Flasks and dishes stand on this top, which rocks 9.1° each way and lifts off for washing. Users screw flask clamps to it wherever they like, with M4 screws, some clamps with two screws 40 mm apart. At least 280 x 280 mm must be usable, for 10 kg of load.

It lies on six rubber rests, 10 mm across, at x ±95 and y −130, −10 and 130. Their tops are z 0. The frame below is 310.8 mm front to back, with its top at z −4; clamp screws must not touch it. Four M4 thumb screws hold the top to the frame's front and rear faces, at x ±93, z −16. The frame has threads in front and plain 5.4 mm holes behind. No screw should get lost when the top comes off.

The rocking axis runs front to back at z −33.5. The housing's deck is at z −79.5, and fingers need 25 mm there. Water, detergent, ethanol. 3,000 a year.

Clamps anywhere means a field of threads: 112 M4 holes in staggered rows, 40 mm apart along a row. Tapping them in the sheet avoids 112 nuts, and sets the thickness. In 4 mm aluminium, 3.1 mm of thread is left under the countersink, over four turns.

The sheet is 5052-H32, which folds and resists wet work. It is turret punched, folded, then countersunk and tapped on a mill, and anodised.

The top is 320 mm square. Front and rear edges fold down into skirts 30 mm deep, which reach the thumb screws and leave 312 mm inside, 1.2 mm more than the frame. Their corners are rounded to 14 mm, and at full tilt they stay 30 mm above the deck.

In front, 5 mm slots open downwards, so those screws stay in the frame and are only slackened. The rear skirt is tapped M4: its screws stay with the platform, and their tips peg into the frame's holes.

The model, in FreeCAD:

```python
"""Platform.

Here z 0 is the top face of the sheet, 4 mm above the tops of the rests, and the front is at -y.
PLATE_Z and THUMB_Z are heights above the bench; only their difference is used.
With the front skirt clamped to the frame, y 0 lies 0.6 mm behind the frame's middle.
"""

import FreeCAD as App
import Part
from FreeCAD import Vector

PLATE, PLATE_T, PLATE_Z, SKIRT, SKIRT_R, HOLE_PITCH, HOLE_SINK = 320, 4, 157.5, 30, 14, 40, 5.8
PLATE_HOLES = [(i * HOLE_PITCH / 2, j * HOLE_PITCH / 2) for j in range(-7, 8) for i in range(-7, 8) if (i + j) % 2]  # M4
THUMB_X = 93
THUMB_Z = 137.5
THUMB_SLOT = 5


def edges_at(shape, x, z):
    """The edges whose centre lies at x and z."""
    return [e for e in shape.Edges if abs(e.CenterOfMass.x - x) < 1e-4 and abs(e.CenterOfMass.z - z) < 1e-4]


x, thumb = PLATE / 2, THUMB_Z - PLATE_Z

# sheet with the front and rear edges folded down
platform = Part.makeBox(PLATE, PLATE, SKIRT, Vector(-x, -x, -SKIRT))
platform = platform.makeFillet(2 * PLATE_T, edges_at(platform, 0, 0))
platform = platform.makeFillet(SKIRT_R, edges_at(platform, -x, -SKIRT) + edges_at(platform, x, -SKIRT))
inside = Part.makeBox(PLATE + 2, PLATE - 2 * PLATE_T, SKIRT, Vector(-x - 1, PLATE_T - x, -PLATE_T - SKIRT))
inside = inside.makeFillet(PLATE_T, edges_at(inside, 0, -PLATE_T))
platform = platform.cut(inside)

tools = []
for sx in (-THUMB_X, THUMB_X):
    # slots for the front thumb screws
    top = thumb + 0.5
    slot = Part.makeBox(THUMB_SLOT, x, top + SKIRT + 1, Vector(sx - THUMB_SLOT / 2, -x, -SKIRT - 1))
    slot_end = Part.makeCylinder(THUMB_SLOT / 2, x, Vector(sx, -x, top), Vector(0, 1, 0))
    tools.append(slot.fuse(slot_end))
    # M4 for the rear ones
    tools.append(Part.makeCylinder(2, x, Vector(sx, 0, thumb), Vector(0, 1, 0)))

sink = HOLE_SINK / 2 - 2  # depth of the 90 degree countersink
hole = Part.makeCylinder(2, PLATE_T - sink, Vector(0, 0, -PLATE_T))
hole = hole.fuse(Part.makeCone(2, HOLE_SINK / 2, sink, Vector(0, 0, -sink)))
tools += [hole.translated(Vector(px, py, 0)) for px, py in PLATE_HOLES]

result = platform.cut(tools).removeSplitter()
Part.show(result)
```
